At the front of each rubber track on a 200 kg outdoor robot, two free-running wheels side by side turn the track back at 64 mm radius, and each takes up to 1,500 N; 400 wheels are needed a year. From the track's middle plane, the track's drive lugs reach out to 39 mm, the frame's face is at 37, the wheel may start at 41, and the track's edge is at 75. Behind each wheel the end of an arm's pivot, up to 34 mm across and centred 43 to 60 mm from the wheel's axis as the wheel slides to tension the track, stands out to 43 mm. Each wheel runs on a fixed 12 mm axle in two sealed bearings of 12 x 24 x 6 mm, whose inner rings and 12 mm spacer form a stack 24 mm long from the 41 mm plane, clamped by a nut over a washer 18 mm across and 2.5 thick, in mud and grit.

The load always comes from the track's side while the wheel turns, so the bearings' outer rings would creep in a loose seat. I bore the seats about 0.018 mm under 24. The shoulder between them is 11.9 mm against the 12 mm spacer, so the nut clamps the inner rings and doesn't load the balls.

The wheel is turned from a sawn slug of aluminium 6061 and then milled. 400 a year don't justify a casting tool. It is 128 mm across, with a 4 mm rim and a 32 mm hub; behind the spokes both walls are 0.5 mm thinner. The hub is 27 mm long, so the washer sits inside its mouth. The rim starts 4 mm outside the hub's back, at 45 mm, so it clears the pivot's end by 2 mm.

Five forked spokes fill the outer 14 mm of the width and save weight. Their window corners have 2.1 mm radius, so a 4 mm cutter can make them. The wheel is black-anodised with the bearing seats plugged, then turned bright on the outside.

The part in CadQuery (millimetres):

```python
"""Idler. z = 0 is the hub's back, 41 mm from the track's middle plane, and z points away from that plane."""

import math
import cadquery as cq

EDGE = 0.5  # lead-in chamfer
BEARING_FLOAT = 0.1


def polar(spot, length, angle):
    return (spot[0] + length * math.cos(math.radians(angle)), spot[1] + length * math.sin(math.radians(angle)))


def heading(a, b):
    return math.degrees(math.atan2(b[1] - a[1], b[0] - a[0]))


IDLER_D = 128
WHEEL_W = 27
IDLER_HUB_D = 32
SPOKES = 5
SPOKE_DEEP = 14
WINDOW_R = 2.1  # the corners between the spokes take a 4 mm cutter
IDLER_RIM = 4
IDLER_SETBACK = 4
IDLER_SPOKE = dict(hub=IDLER_HUB_D, root=2.4, fork=(42, 5.5), outer=19, apex=45, inner=14.5)
WHEEL_BEARING = (12, 24, 6)
WHEEL_PRESS = 0.018  # the middle of N7: their outer rings turn under the load, in aluminium
STACK = 24


def hub_bore(length, bearing):
    """Two bearing seats; the shoulder between them is shorter than the spacer, so the nut doesn't load the balls."""
    _, outside, width = bearing
    seat, shoulder, front = (outside - WHEEL_PRESS) / 2, outside / 2 - 1.5, STACK - width - BEARING_FLOAT
    return [(seat + EDGE, 0), (seat, EDGE), (seat, width), (shoulder, width), (shoulder, front), (seat, front), (seat, length - EDGE), (seat + EDGE, length)]


def spoke_windows(inside, hub, root, fork, outer, apex, inner):
    """The windows that leave five forked spokes within a rim of that inner radius."""
    step = 360 / SPOKES
    across = lambda p: polar((0, 0), math.hypot(*p), step - heading((0, 0), p))
    start, corner = (hub / 2 - 4, root), polar((0, 0), inside, outer)
    between = (
        cq.Workplane("XY")
        .moveTo(*start)
        .lineTo(*fork)
        .lineTo(*corner)
        .threePointArc(polar((0, 0), inside, step / 2), across(corner))
        .lineTo(*across(fork))
        .lineTo(*across(start))
        .close()
        .extrude(WHEEL_W)
        .cut(cq.Workplane("XY").circle(hub / 2).extrude(WHEEL_W))
        .edges("|Z")
        .fillet(WINDOW_R)
    )
    within = (
        cq.Workplane("XY")
        .moveTo(apex, 0)
        .lineTo(*polar((0, 0), inside, -inner))
        .threePointArc((inside, 0), polar((0, 0), inside, inner))
        .close()
        .extrude(WHEEL_W)
        .edges("|Z")
        .fillet(WINDOW_R)
    )
    return [window.rotate((0, 0, 0), (0, 0, 1), i * step) for i in range(SPOKES) for window in (between, within)]


d = IDLER_D
rim = IDLER_RIM
setback = IDLER_SETBACK
spoke = IDLER_SPOKE
bearing = WHEEL_BEARING

inside, web, hub = d / 2 - rim, WHEEL_W - SPOKE_DEEP, spoke["hub"] / 2 - EDGE
part = (
    cq.Workplane("XZ")
    .polyline([*hub_bore(WHEEL_W, bearing), (d / 2 - EDGE, WHEEL_W), (d / 2, WHEEL_W - EDGE), (d / 2, setback + EDGE), (d / 2 - EDGE, setback),
               (inside + EDGE, setback), (inside + EDGE, web), (hub, web), (hub, 0)])
    .close()
    .revolve(360, (0, 0, 0), (0, 1, 0))
)
for window in spoke_windows(inside, **spoke):
    part = part.cut(window)

result = part
```
